Spray nozzles hang under a drone's motor pods on stalks, and this socket holds one stalk to a pod's flat underside, which is the datum. The pod has four M3 threads, 5.8 mm deep, on a 16 mm radius, at 45 degrees to the stalk's cross bolt, and cooling fins that begin 24 mm from the centre, so the piece must stay within 23 mm of it; the stalk is 14 mm across, comes up to 12 mm below the datum and has a 3.2 mm cross hole 24 mm below it. Stalk and nozzles weigh under 0.3 kg, which makes 9 N at 3 g, it all drips with chemicals, and the count is 8,000 a year.

The stalk is long and light, so grip length matters more than strength. The socket reaches 44 mm down and holds the stalk over 32 mm, in a 14.2 mm bore with a lead-in at its mouth. Its wall is about 3 mm.

An M3 bolt through socket and stalk sets the stalk's direction and keeps it in. Flats, 20 mm apart, give its head and nut a square seat on the round socket.

The flange is 4 mm thick. Its corners are rounded about the four screws, which keeps it within 20.5 mm of the centre and so clear of the fins. Screws of M3 x 8 enter the pod by 4 mm and can't reach the ends of its threads.

PA6-GF30, injection moulded, doesn't corrode in the spray. Above the stalk's stop the middle is cored out from the top, so that the moulding has no thick lump there.

CAD program (CadQuery, mm):

```python
"""Stalk mount. z = 0 is the pod's underside."""

import math
import cadquery as cq

DRAFT = 0.6  # of mouldings
GATE_RELIEF = 0.7  # room over the scar of a gate
M3_HOLE = 3.4
M3_CLOSE = 3.2
TUBE_PLAY = 0.2
STALK_BOLTS_R = 16
MOUNT_T, MOUNT_L, MOUNT_D, MOUNT_SCREW, MOUNT_SEAT = 4, 44, 21, -24, 10
STALK_D = 14
STALK_FROM = -12


def rise(run, angle=DRAFT):
    return run * math.tan(math.radians(angle))


def turned(*points):
    """A solid turned about z from a profile of (radius, z) points."""
    return cq.Workplane("XZ").polyline(points).close().revolve(360, (0, 0, 0), (0, 1, 0))


across = 2 * STALK_BOLTS_R * math.sqrt(0.5) + 9
tip_r = (MOUNT_D - 0.8) / 2
socket_r = (STALK_D + TUBE_PLAY) / 2

plate = (
    cq.Workplane("XY")
    .rect(across, across)
    .extrude(-MOUNT_T)
    .edges("|Z")
    .fillet(4.5)
    .faces(">Z")
    .workplane(origin=(0, 0, 0))
    .polarArray(STALK_BOLTS_R, 45, 360, 4)
    .hole(M3_HOLE, MOUNT_T)
)
boss = turned((0, 0), (tip_r + rise(MOUNT_L), 0), (tip_r, -MOUNT_L), (0, -MOUNT_L))
socket = turned(
    (0, STALK_FROM + GATE_RELIEF),  # room for the sprue's scar on the top end of a moulded stalk
    (2.5, STALK_FROM + GATE_RELIEF),
    (3, STALK_FROM),
    (socket_r, STALK_FROM),
    (socket_r, 0.6 - MOUNT_L),
    (socket_r + 0.6, -MOUNT_L),
    (0, -MOUNT_L),
)
recess = turned(
    (0, 0),
    (STALK_D / 2, 0),
    (STALK_D / 2 - 0.3, STALK_FROM + 2.5),
    (0, STALK_FROM + 2.5),
)
cross_hole = (
    cq.Workplane("YZ", origin=(0, 0, MOUNT_SCREW))
    .circle(M3_CLOSE / 2)
    .extrude(MOUNT_D, both=True)
)

mount = plate.union(boss).cut(socket).cut(recess).cut(cross_hole)
for side in (1, -1):  # flats for the cross bolt's head and nut
    mount = mount.cut(
        cq.Workplane("YZ", origin=(side * MOUNT_SEAT, 0, MOUNT_SCREW))
        .circle(3.5)
        .extrude(side * (MOUNT_D - MOUNT_SEAT))
    )

result = mount
```
